The control panel of a bench heater needs a wipe-clean face with three keys and an opening for the display. Users wipe it with alcohol, and nothing may get past it.

Origin: middle of the overlay's top edge, x down the slope, in mm. The case has a recess 0.30 deep, from x -0.25 to 57.25 and 83.5 wide, its lower edge bowed at R 190 and its lower corners rounded by about 8. The display shows through a field 10.5 x 66 centred on x 16; a separate pane is bonded behind it.

Switch stems, 3.5 in diameter, stand at (31, -26), (31, -8) and (46, -8), with tips 0.05 below the panel's face. They take 1.6 N over 0.25 of travel. Below the keys the case is open, 42 wide at most: a bay 16 x 42 centred on (32.5, -17) runs into one 30 x 22 centred on (39.5, -8). A key should work at about 3 N, and a finger should find it unseen. 3,000 a year.

One unbroken film over all three keys keeps alcohol out, where separate buttons would leave gaps. Polyester resists alcohol and bears repeated flexing. The film is 0.254 mm thick; with 0.05 mm of adhesive it fills the 0.30 mm recess and lies flush.

The keys are embossed hot, then window and outline are routed. Each key is a 10 mm disc raised by 0.3 mm, enough to feel. Its flank slopes at 45°, which suits a shallow draw. The raised underside clears the stem by 0.1 mm, so an untouched key puts no load on its switch. A finger closes that gap and then works the switch; the film's own stiffness comes on top of the 1.6 N.

The outline is 57 x 83 mm with the same bowed edge as the recess and 0.25 mm of play all round. The window's cut-out matches the display field, with 0.8 mm corners.

CAD program (build123d, mm):

```python
"""Overlay. Polyester film with three embossed keys."""

from math import sqrt
from build123d import *

OVERLAY_L = 57
OVERLAY_W = 83
OVERLAY_BOW = 190
OVERLAY_RADII = (0.5, 8)
OVERLAY_T = 0.254
WINDOW_X, WINDOW_L, WINDOW_W, WINDOW_R = 16, 10.5, 66, 0.8
KEYS, KEY_D, KEY_RISE = {"down": (31, -26), "up": (31, -8), "set": (46, -8)}, 10, 0.3
ON, UNDER = ((Align.CENTER, Align.CENTER, z) for z in (Align.MIN, Align.MAX))


def outline(rear, front, width, radii, bow=None, inset=0):
    """Plan with one corner radius at the rear and another at the front, which may be bowed."""
    rear, front, half = rear + inset, front - inset, width / 2 - inset
    side = front - (bow - inset - sqrt((bow - inset) ** 2 - half**2) if bow else 0)
    with BuildSketch(mode=Mode.PRIVATE) as plan:
        with BuildLine():
            Polyline((side, half), (rear, half), (rear, -half), (side, -half))
            if bow:
                ThreePointArc((side, -half), (front, 0), (side, half))
            else:
                Line((side, -half), (side, half))
        make_face()
        corners = plan.vertices().sort_by(Axis.X)
        fillet(corners[:2], radii[0] - inset)
        fillet(plan.vertices().sort_by(Axis.X)[-2:], radii[1] - inset)
    return plan.sketch


OVERLAY = (0, OVERLAY_L, OVERLAY_W, OVERLAY_RADII, OVERLAY_BOW)

with BuildPart() as overlay:
    with BuildSketch():
        add(outline(*OVERLAY))
        with Locations((WINDOW_X, 0)):
            RectangleRounded(WINDOW_L, WINDOW_W, WINDOW_R, mode=Mode.SUBTRACT)
    extrude(amount=OVERLAY_T)
    for z, mode in ((OVERLAY_T, Mode.ADD), (0, Mode.SUBTRACT)):
        with Locations((0, 0, z)), Locations(*KEYS.values()):
            Cone(KEY_D / 2, KEY_D / 2 - KEY_RISE, KEY_RISE, align=ON, mode=mode)

result = overlay.part
```
